The tracks of a pool robot have no tensioner. Rollers pushed in beside the fitted track stretch it and guide it. Datum: the roller's own axis; z outward from the robot's mid-plane, in mm.

- Turns on a fixed bearing from z = 173 to 194.4, where a 31 collar begins. The bearing is 26 across at the collar and tapers to 25.5 at z = 175.5, then to 23 at its inner end.
- On the inner side a fixed boss, 31 across, ends at z = 167.6.
- The track lies between z = 168 and 193.
- At four places it bears on the track's outside, which has lugs 2 high, 12 long and 20.6 apart. At the fifth it bears on the tips of the teeth inside. The running radius is 21 at all five.
- It is pushed on along the axis, inner end first, against the slack track, and must not catch on the lugs.
- Turns at about 90 rpm. Radial load up to 180 N in a jam.
- Gritty, chlorinated water, no grease.
- Quantity: 150,000 a year.

With the same 21 mm radius wanted under lugs and under teeth, one smooth drum does all five places. It needs no grooves, because it only guides the track.

Acetal runs in water without grease. The bore is 26.4 mm at its outer end, on the 26 mm bearing, and tapers with it. That leaves 0.2 mm a side, so grit can pass. Even in a jam the pressure is low: between the bearing's lead-in and the bore's chamfer, 180 N over 26 x 18 mm is about 0.4 MPa.

The drum fills the space from z = 168 to 194, which leaves 0.4 mm to the boss and 0.4 mm to the collar. Its inner end has a 2 mm lead-in at 45°. As the drum is pushed in, this lifts the track's lugs on to the running face.

A solid drum would sink as it cools, so it is cored from outside: a thin hub and rim, six 2 mm spokes and a 2.5 mm web at the inner end. It moulds in a plain two-part tool, which suits 150,000 a year.

The part in build123d (millimetres):

```python
"""Idler."""

import math
from build123d import *

DRAFT = 0.7
PLAY = 0.2  # a side, on wet bearings and slides
SPOKES = 6
TRACK_IN = 168
TRACK_OUT = 194
TOOTH_PITCH = 10.3
TOOTH_HEIGHT = 4.4
TRACK_STRETCH = 0.006
TRACK_BITE = 0.8
TRACK_BACK = 2
WHEEL_TEETH, PULLEY_TEETH = 22, 16
WHEEL_R, PULLEY_R = (n * TOOTH_PITCH * (1 + TRACK_STRETCH) / (2 * math.pi) - TRACK_BACK / 2 - TRACK_BITE for n in (WHEEL_TEETH, PULLEY_TEETH))
GROOVE_DEPTH = TOOTH_HEIGHT - TRACK_BITE
IDLER_R = PULLEY_R - GROOVE_DEPTH
BEARING_D = 26
IDLER_LEAD = 2
CUT = Mode.SUBTRACT
ON_BASE = (Align.CENTER, Align.CENTER, Align.MIN)


def slope(degrees):
    return math.tan(math.radians(degrees))


def rectangle(u0, u1, v0, v1, radius=0):
    return [(u0, v0, radius), (u1, v0, radius), (u1, v1, radius), (u0, v1, radius)]


def outline(corners, inset=0.0):
    """A face through corners (u, v, radius) that run anticlockwise, drawn in by inset."""
    points, bends = [Vector(u, v) for u, v, _ in corners], []
    for k, (point, (*_, radius)) in enumerate(zip(points, corners)):
        a, b = (point - points[k - 1]).normalized(), (points[(k + 1) % len(points)] - point).normalized()
        turn = math.atan2(a.cross(b).Z, a.dot(b))
        point += Vector(0, 0, 1).cross(a + b) * (inset / (1 + a.dot(b)))
        reach = max(radius - math.copysign(1, turn) * inset, 0.3) * math.tan(abs(turn) / 2) if radius else 0
        bends.append((point - a * reach, a, point + b * reach))
    edges = []
    for k, (start, heading, end) in enumerate(bends):
        edges.append(Edge.make_line(bends[k - 1][2], start))
        if start != end:
            edges.append(Edge.make_tangent_arc(start, heading, end))
    return Face(Wire(edges))


def prism(corners, z0, z1, draft=DRAFT, inset=0.0, on=Plane.XY):
    """An outline drawn from z0 to z1, narrowing by the draft."""
    if not draft:
        return Solid.extrude(on.offset(z0) * outline(corners, inset), on.z_dir * (z1 - z0))
    ends = (0, z0), (abs(z1 - z0) * slope(draft), z1)
    return Solid.make_loft([on.offset(z) * outline(corners, inset + lean).outer_wire() for lean, z in ends], ruled=True)


def pad(corners, z0, z1, mode=Mode.ADD, **how):
    """Adds a drafted pad or rib to the part, or cuts a pocket."""
    add(prism(corners, z0, z1, **how), mode=mode)


def peg(d, z0, z1, mode=Mode.ADD, draft=DRAFT):
    """Adds a round boss to the part, or cuts a hole: d across at z0, narrowing by the draft toward z1."""
    length, turn = abs(z1 - z0), (0 if z1 > z0 else 180, 0, 0)
    with Locations((0, 0, z0)):
        if draft:
            Cone(d / 2, d / 2 - length * slope(draft), length, rotation=turn, align=ON_BASE, mode=mode)
        else:
            Cylinder(d / 2, length, rotation=turn, align=ON_BASE, mode=mode)


def spokes(rim, count, floor, bore_end):
    """Cores a wheel from outside, down to floor: a hub for the bearing, and ribs out to the rim."""
    with BuildPart(mode=Mode.PRIVATE) as room:
        peg(2 * rim, TRACK_OUT, floor)
        peg(BEARING_D + 5.2, floor, TRACK_OUT, CUT)
        with PolarLocations(0, count):
            pad(rectangle(BEARING_D / 2, rim + 1, -1, 1), floor, TRACK_OUT, CUT)
        fillet([e for e in room.edges() if e.center().Z < TRACK_OUT - 1 and any(f.geom_type == GeomType.PLANE and e in f.edges() for f in room.faces())], 0.7)
    add(room.part, mode=CUT)
    peg(BEARING_D + 2 * PLAY, TRACK_OUT, bore_end, CUT)
    peg(BEARING_D + 2, TRACK_OUT, TRACK_OUT - 0.9, CUT, draft=45)


with BuildPart() as part:
    peg(2 * IDLER_R + 0.1, TRACK_IN + IDLER_LEAD, TRACK_OUT, draft=0.5)
    peg(2 * IDLER_R + 0.1, TRACK_IN + IDLER_LEAD, TRACK_IN, draft=45)  # leads it in over the track's lugs
    spokes(IDLER_R - 2.2, SPOKES, TRACK_IN + 2.5, TRACK_IN)

result = part.part
```
